- Turns the swing of a drive lever into the wag of a toy's tail.
- Datum: its upright axis, at the height of the lever's arm; x forward.
- Below: a gearbox with its top at -2.8 mm and a 4.2 mm bearing hole down to about -12 mm. Above: a rib of the body at +6.3 mm.
- The lever's open ring, 14.2 mm inside and 17 mm outside, stands from -2.5 to +2.5 mm. It snaps on from the side. Two ridges, 100 degrees each way from its arm, reach in to a radius of 6.55 mm on 30-degree flanks. The arm points to the toy's right.
- The tail ends in a 4.6 mm ball at x -22.5, height 0. It must move about 3.6 mm each way, and also shifts a little along x.
- Swing 9 degrees each way, 100 times a minute. The lever slips at 0.09 N m.
- 100,000 a year.

Ring and ball stand at the same height, so a straight arm from the drum would run into the ring. The arm therefore leaves from a flange above the ring, 2.2 mm thick, and steps down behind it, starting at x -10, to a fork level with the ball.

The fork is 3 mm thick and open to the rear. Its 4.8 mm slot drives the ball both ways and lets it slide along x. At 22.5 mm from the axis, 9 degrees move it 3.6 mm. When the lever slips, the fork carries only 90 / 22.5 = 4 N, so 2.9 mm cheeks are ample.

The drum is 14 mm in diameter, with two V grooves for the ridges. It rests on the gearbox, and a 4 mm pin reaches 9.7 mm down into the bearing, so the offset load hardly tilts it. Injection-moulded acetal lets it run without bushes. The drum is hollow, which keeps its walls near 2 mm.

The model, in CadQuery:

```python
"""Tail yoke. About its pin, with its fork on z = 0. A swing lever grips its drum, and the fork steps down behind the lever to swing the tail's stem."""

import math
import cadquery as cq

DRAFT = 0.5
HIP = (-42, 78)
TAIL_BALL = (-64.5, 104)
BALL_D = 4.6
SPINE_TOP = 101.2
RUN = 0.2  # running clearance on a diameter
SPINDLE_D = 14
SPINDLE_FLANGE = 19
DETENT, DETENT_WAY, DETENT_RAMP = 0.45, 100, 30  # its ridges lie past the middle, and draw it on; on flanks that flat they slip dry, at about 0.09 N m
YOKE_PIN, YOKE_FLANGE, YOKE_TOP, YOKE_STEP, FORK_T = 4, (2.7, 4.9), 110, (-13.4, -12.4, -10), 3  # the flange above the ball; x of the foot, top and front of the fork's step


def tan(degrees):
    return math.tan(math.radians(degrees))


def drafted(d, depth):
    """The radius of a boss or hole of diameter d, narrowed by the draft over that depth."""
    return d / 2 - depth * tan(DRAFT)


(ball, z), (under, over), (rear, brow, front) = (TAIL_BALL[0] - HIP[0], TAIL_BALL[1]), YOKE_FLANGE, YOKE_STEP
foot, top, end, half = SPINE_TOP - z, YOKE_TOP - z, ball - 7.5, BALL_D / 2 + 3
tip = 91.5 - z

# The fork, stepped in the side view and drafted in the plan
side = ((-6, over), (-6, under), (front, under), (front - 0.2, -FORK_T / 2), (end, -FORK_T / 2), (end, FORK_T / 2), (rear, FORK_T / 2), (brow, over))
plan = (
    cq.Workplane(cq.Plane(origin=(0, 0, over), xDir=(1, 0, 0), normal=(0, 0, -1)))
    .center((end - 1) / 2, 0)
    .rect(1 - end, 2 * half)
    .extrude(over - foot, taper=DRAFT)
)
slot = cq.Workplane("XY").center(ball - 6, 0).slot2D(18, BALL_D + RUN).extrude(FORK_T, both=True)
fork = cq.Workplane("XZ").polyline(side).close().extrude(2 * half, both=True).intersect(plan).cut(slot)

# The pin, drum and flange, with the bores from the top
flange_d, bore_d, pilot_d = SPINDLE_FLANGE - 1.6, SPINDLE_D - 4, 1.7
floor = foot + 1.8
profile = (
    (0, tip),
    (drafted(YOKE_PIN, foot - tip), tip),
    (YOKE_PIN / 2, foot),
    (drafted(SPINDLE_D, under - foot), foot),
    (SPINDLE_D / 2, under),
    (drafted(flange_d, over - under), under),
    (flange_d / 2, over),
    (SPINDLE_D / 2, over),
    (drafted(SPINDLE_D, top - over), top),
    (bore_d / 2, top),
    (drafted(bore_d, top - floor), floor),
    (drafted(pilot_d, 0.2), floor),
    (drafted(pilot_d, 6), foot - 4),
    (0, foot - 4),
)
drum = (
    cq.Workplane("XZ")
    .polyline(profile)
    .close()
    .revolve(360, (0, 0), (0, 1))
    .faces("<Z")
    .edges()
    .chamfer(0.4)
)

yoke = drum.union(fork)

# Two V grooves along the drum, widening toward its foot
root = SPINDLE_D / 2 - DETENT - (under - foot) * tan(DRAFT) / math.cos(math.radians(DETENT_RAMP))
mouth = SPINDLE_D / 2 - DETENT + 1.2
flank = (mouth - root) / tan(DETENT_RAMP)
groove = (
    cq.Workplane("XY", origin=(0, 0, foot))
    .polyline([(root, 0), (mouth, -flank), (mouth, flank)])
    .close()
    .extrude(under - foot, taper=DRAFT)
)
for way in (DETENT_WAY, -DETENT_WAY):
    yoke = yoke.cut(groove.rotate((0, 0, 0), (0, 0, 1), way - 90))

result = yoke
```
